- Carries the thigh cuff and thigh cover on an exoskeleton's right leg, and closes the channel in which the length bar slides.
- Datum: knee axis and leg plane. Distances run up the thigh, forward, and inward from the plane.
- Thigh frame: inner face 8 mm inward, ending 238 up. It has M4 clearance holes 202 and 232 up, 21 and 53 forward.
- Bar: 23.8 wide, middle 37 forward, inner face 13.5 inward.
- A latch on the bar is 18 wide and 6 thick, and lifts 1.5 mm. An M6 stud at 226 up reaches 27.5 inward.
- At the shortest setting the upper frame, its face also 8 inward, comes down to 240 up.
- Cuff: two M5 screws 20 apart, centred 227.5 up and 34 forward, seat 37 inward. Cover: two M4, 48 apart on the same centre, seat 28.5 inward.
- The cuff pushes fore and aft with 740 N: 105 N m at 142 mm from the hip.
- 50 a year.

One block does three jobs here, and the stack of bar, latch and stud sets its depth. It is milled from 6061, which is strong enough for 740 N on a block held by four M4 screws. It measures 62 × 40 mm.

Two steps are cut from the frame's side. The first leaves 0.3 mm behind the bar. The second, 18.4 mm wide, gives the latch its 1.5 mm of lift and then stops it. A 6.2 mm hole in the floor guides the tip of the stud and leaves 1 mm beyond it when the lever is open.

Past the frame's end the side walls are cut down to the bar's inner face. This leaves 5.8 mm to the upper frame at the shortest setting. A boss of 32 × 16 mm stands 8.5 mm proud, so the cuff bears on metal and the cover fits round it.

CAD program (CadQuery, mm):

```python
"""Right cuff block, mirrored from the left one. From the knee axis X runs up the thigh; on the finished part forward is -Y and inward is -Z."""

import cadquery as cq

THIGH = 455
FRAME_Z = -8
WEB_Z = 6.5
GUIDE_END = 238
BAR_Y = 37
BAR_W = 24
BAR_T = 20
GUIDE_WALL = 8
GUIDE_REAR, GUIDE_FRONT = BAR_Y - BAR_W / 2 - GUIDE_WALL, BAR_Y + BAR_W / 2 + GUIDE_WALL
THIGH_LEVERS = [(x, BAR_Y) for x in (192, 226)]
STUD_HOLE = 6.2
NUT_T = 6
CAM_STROKE = 1.5
THIGH_LATCH_W = 18
BLOCK_SCREWS = [(x, y) for x in (202, 232) for y in (GUIDE_REAR + 4, GUIDE_FRONT - 4)]
BLOCK_Z, BOSS_Y, BOSS_L, BOSS_W, CUFF_PITCH, COVER_PITCH = -28.5, 34, 32, 16, 20, 48
LEVER_SPIGOT = 2
LEVER_NUT_LIFT = 0.5
LEVER_LIFT = LEVER_SPIGOT + LEVER_NUT_LIFT  # how far the lever stands off the thigh frame's outer face
THIGH_CUFF_Z = -37


def block(x0, x1, y0, y1, z0, z1):
    return cq.Workplane("XY").box(x1 - x0, y1 - y0, z1 - z0, centered=False).translate((x0, y0, z0))


def make_left_cuff_block():
    """Bridges the lower frame's channel, and carries thigh cuff and cover."""
    middle, floor = THIGH / 2, WEB_Z - BAR_T - NUT_T - CAM_STROKE
    channel_z = WEB_Z - BAR_T - 0.3
    latch_w = THIGH_LATCH_W + 0.4

    body = block(middle - 31, middle + 31, GUIDE_REAR, GUIDE_FRONT, BLOCK_Z, FRAME_Z).edges("|Z").fillet(3)
    boss = (
        cq.Workplane("XY", origin=(middle, BOSS_Y, THIGH_CUFF_Z))
        .rect(BOSS_L, BOSS_W)
        .extrude(BLOCK_Z - THIGH_CUFF_Z)
        .edges("|Z")
        .fillet(4)
    )
    return (
        body.union(boss)
        .cut(block(0, 300, BAR_Y - BAR_W / 2, BAR_Y + BAR_W / 2, channel_z, 0))
        .cut(block(0, 300, BAR_Y - latch_w / 2, BAR_Y + latch_w / 2, floor, 0))
        .cut(block(GUIDE_END, 300, 0, 70, channel_z, 0))
        .copyWorkplane(cq.Workplane("XY"))
        .pushPoints(THIGH_LEVERS[1:])
        .hole(STUD_HOLE, 5 + LEVER_LIFT - floor)  # bears the stud's tip
        .pushPoints(BLOCK_SCREWS + [(middle + side * COVER_PITCH / 2, BOSS_Y) for side in (1, -1)])
        .hole(4)
        .pushPoints([(middle + side * CUFF_PITCH / 2, BOSS_Y) for side in (1, -1)])
        .hole(5)
    )


result = make_left_cuff_block().mirror("XZ")
```
